- Carries the right drive wheel's gearmotor and lets the wheel follow uneven floors.
- Datum: gearbox face on the wheel axis; x outboard, y to the robot's rear, z up. On the right side these axes are left-handed: a CAD model drawn to them is the left arm, and must be mirrored.
- Gearbox: 42 across, inboard of x 0; 25 pilot, four M4 on a 35 circle.
- Pivot shaft: 12 diameter at y −84, z −23.5. Its shoulder is at x −29, a bearing flange at x −11.1. A 4 mm cross hole at x −20.1 runs square to the line between both axes.
- A spring, 17 across, presses down at x −20.1, y 45, z −10.5, round a fixed vertical 8 mm rod. Rubber stops, 13 across, end at z 0.5 above and −32.5 below.
- Swing: 4.6° up, 5.9° down.
- The chassis plate lies under the arm, with its top at z −35.5.
- The wheel turns round the outboard end: a hollow of 100 bore from x −4 to its floor at x 9.
- Wheel force: 59 N standing, 200 N when trodden on.
- Dry, indoors. 50 a year.

The arm must hold three axes in place: gearbox, pivot and spring. At 50 a year I mill it from 6061 bar in one piece.

The gearbox lies in a 50 mm barrel, bored 43, that reaches into the wheel. Its 5 mm end wall takes the pilot and the four screws and leaves 4 mm to the wheel's floor, enough for 2.2 mm heads.

The arm is 17.8 thick, which leaves 0.1 between shoulder and bearing flange and gives the 17 mm spring a full seat. The 22 mm pivot boss is cross-drilled for a pin.

The spring lug is 8 thick. At the upper stop, 200 N at the wheel is 200 × 84 / 129 = 130 N here. With 25 mm to the barrel, that bends it to 130 × 25 / 190 = 17 MPa. Its 11 mm hole clears the rod at both ends of the swing, but leaves the rubber stops a ring only 1 mm wide. Fillets of 7 mm join arm and lug to the barrel.

The model, in build123d:

```python
"""Right swing arm, drawn as the left one and then mirrored.
The origin is on the wheel axis at the arm's inboard face, 29 inboard of the gearbox's face.
In the finished part x points to the robot's front, y up and z outboard."""

import math
from build123d import *

UP = Vector(0, 0, 1)
FRONT = Vector(0, -1, 0)
CLEAR = {2.5: 2.9, 3: 3.4, 4: 4.5, 5: 5.5, 6: 6.6}  # clearance holes, ISO 273
WHEEL_D = 125
AXLE_Z = WHEEL_D / 2
MOTOR_X = 133
MOTOR_PILOT = 25
MOTOR_CIRCLE = 35
ARM_X, ARM_T, BARREL_D, BARREL_BORE, BARREL_END = 104, 17.8, 50, 43, 138
PIVOT_Y = -84
PIVOT_Z = 39
PIVOT_BOSS = 22
PIVOT_D = 12
PIVOT_PIN = (4, 20)
SPRING_Y = 45
SPRING_Z = 52
LUG_T = 8
LUG_HOLE = 11
LUG_Y = SPRING_Y + 0.4  # the hole draws in toward the pivot as the arm rises


def rod(at, way, d, length):
    return Solid.make_cylinder(d / 2, length, Plane(at, z_dir=way))


PIVOT = Vector(PIVOT_Y, PIVOT_Z - AXLE_Z)  # in the left arm, from the axle
PIN_WAY = PIVOT.normalized().cross(UP)  # square to the arm
MOTOR_HOLES = [(MOTOR_CIRCLE / 2 * math.cos(a), MOTOR_CIRCLE / 2 * math.sin(a)) for a in map(math.radians, range(45, 360, 90))]


def arm_outline():
    with BuildSketch() as plan:
        Circle(BARREL_D / 2)
        SlotCenterPoint(PIVOT / 2, PIVOT, PIVOT_BOSS)
        with Locations((SPRING_Y / 2 + 5, SPRING_Z - LUG_T / 2 - AXLE_Z)):
            RectangleRounded(SPRING_Y + 10, LUG_T, 2)
        fillet([v for v in plan.vertices() if abs(math.hypot(v.X, v.Y) - BARREL_D / 2) < 0.01 and abs(v.Y) > 1], 7)
    return plan.sketch


def make_swing_arm():
    """The gearbox lies in the barrel, which reaches into the wheel's dish: the tread's middle is only 12 from its face."""
    middle = UP * ARM_T / 2
    with BuildPart() as arm:
        extrude(arm_outline(), amount=ARM_T, dir=UP)
        Cylinder(BARREL_D / 2, BARREL_END - ARM_X, align=(Align.CENTER, Align.CENTER, Align.MIN))
        add(rod((0, 0, 0), UP, BARREL_BORE, MOTOR_X - ARM_X), mode=Mode.SUBTRACT)
        for d, places in ((MOTOR_PILOT, [(0, 0)]), (CLEAR[4], MOTOR_HOLES), (PIVOT_D, [PIVOT])):
            with Locations(*places):
                Hole(d / 2)
        add(rod(middle + Vector(LUG_Y, SPRING_Z - AXLE_Z), FRONT, LUG_HOLE, LUG_T), mode=Mode.SUBTRACT)
        add(rod(middle + PIVOT - PIN_WAY * PIVOT_BOSS, PIN_WAY, PIVOT_PIN[0], 2 * PIVOT_BOSS), mode=Mode.SUBTRACT)
    return arm.part


with BuildPart() as arm:
    add(mirror(make_swing_arm(), about=Plane.YZ, mode=Mode.PRIVATE))

result = arm.part
```
